We need the rotor shaft for the tilt drive of a camera head, 150 a year. Positions run forward from the rear face of the rear bearing. Both bearings are 12 × 21 × 5 mm with inner rings of 14.9 mm outside; the rear one fills 0 to 5 mm and the front one 32.5 to 37.5 mm.

Between them sits a frameless motor's rotor, 26 mm bore, from 11 to 29 mm, put on from the rear. In front, a strain wave generator with a 9 mm bore and a 3 mm key fills 39 to 51.2 mm and must be held endways. Behind, a safety brake's disc with an 8 mm bore and a 2 mm key lies from -4 to -12 mm.

The motor peaks at 0.89 N m and the brake holds 0.5 N m. Speed is about 530 rpm, both ways. Some grease reaches the front end.

Torque hardly loads this shaft: in the 8 mm tail, counted only down to its keyway, 16 × 500 / (π × 6.8³) gives about 8 MPa. In the nose, counted only as the 5.4 mm tube between keyway and screw thread, the motor's peak gives 16 × 890 × 5.4 / (π × (5.4⁴ - 3⁴)), about 32 MPa, where stainless 303 yields in shear at about 110. The bores of its neighbours set the diameters, and the work lies in keeping them concentric. Stainless 303 turns cleanly and needs no plating that would upset the bearing fits.

From the middle outward the steps shrink, so everything slides on from its own end. The rotor's seat is 25.94 mm, leaving 0.06 mm for adhesive, and a 29 mm collar stops the rotor at the front. Shoulders of 14.9 mm meet only the bearings' inner rings, on journals of 11.99 mm.

The nose is 8.98 mm and ends 0.6 mm inside the generator, so an M3 screw and washer pull the generator home. That thread runs under the 3 mm keyway with 1.2 mm of metal between them, which is thin but enough at this torque. The tail, 7.96 mm with a 2 mm keyway, lets the brake's disc float endways. Both keyways are milled afterwards.

The model, in CadQuery:

```python
"""Tilt shaft. z runs forward, and the rear face of the rear bearing lies at z = -26.5."""

import cadquery as cq

FINE_PITCH = {10: 1, 24: 1.5}
PITCH = {3: 0.5, 4: 0.7, 5: 0.8, 6: 1, 12: 1.75, **FINE_PITCH}  # ISO coarse, and the fine ones
BEARINGS = {6801: (12, 21, 5, 14.9), 6803: (17, 26, 5, 19.9), 6804: (20, 32, 7, 23.8), 6805: (25, 37, 7, 28.8), 7202: (15, 35, 11, 22.7)}  # bore, outside, width, inner ring
FIT = 0.04
BOND = 0.06
LEAD_IN = 0.5
SPLINE = (70, 7.5)
SPLINE_Z = 24.7
WAVE_HUB, WAVE_BORE = (20.9, 4.7), 9
TILT_MOTOR = (50, 14, 22, 35, 26, 1.6)  # outside, stack, length, gap, bore, rim
TILT_MOTOR_Z = -13.5
TILT_BEARING_Z = (-26.5, 6)
BRAKE_BORE = 8
TILT_SHAFT_END = -40
TILT_KEYS = ((WAVE_BORE, 3, 8, 18), (BRAKE_BORE, 2, 8, -34.5))  # DIN 6885: shaft, width, length, place


def half_section(*steps):
    """The section of a turned piece through (diameter, z) or (diameter, z, chamfer)."""
    corners, points = [cq.Vector(s[0] / 2, s[1]) for s in steps], []
    for k, step in enumerate(steps):
        here, beside = corners[k], (corners[k - 1], corners[(k + 1) % len(steps)])
        points += [here + (other - here).normalized() * step[2] for other in beside] if len(step) > 2 else [here]
    return cq.Workplane("XZ").polyline([(p.x, p.y) for p in points]).close()


def tapped(body, size, depth):
    """A blind thread, drilled two pitches deeper."""
    return body.faces(">Z").workplane().cboreHole(size - PITCH[size], size, depth, depth + 2 * PITCH[size])


def keyway(d, width, length, z):
    return cq.Workplane("YZ").workplane(offset=d / 2 - 0.6 * width).center(0, z).slot2D(length, width, 90).extrude(width)


def tilt_shaft_blank():
    bore, _, width, ring = BEARINGS[6801]
    _, stack, _, _, motor_bore, _ = TILT_MOTOR
    (rear, front), hub = TILT_BEARING_Z, SPLINE_Z - SPLINE[1] - WAVE_HUB[1]
    low, high = TILT_MOTOR_Z - 2, TILT_MOTOR_Z + stack + 2
    tail, journal, rotor, nose = BRAKE_BORE - FIT, bore - 0.01, motor_bore - BOND, WAVE_BORE - 0.02
    shaft = half_section(
        (0, TILT_SHAFT_END), (tail, TILT_SHAFT_END, LEAD_IN), (tail, rear - 1), (journal, rear - 1, 0.3), (journal, rear + width), (ring, rear + width), (ring, low), (rotor, low, LEAD_IN),
        (rotor, high), (29, high), (29, high + 1.5), (ring, high + 1.5), (ring, front), (journal, front), (journal, hub, 0.3), (nose, hub), (nose, SPLINE_Z - 0.6, 0.3), (0, SPLINE_Z - 0.6),
    ).revolve(360, (0, 0, 0), (0, 1, 0))
    return tapped(shaft, 3, 6.5)


shaft = tilt_shaft_blank()
for key in TILT_KEYS:
    shaft = shaft.cut(keyway(*key))

result = shaft
```
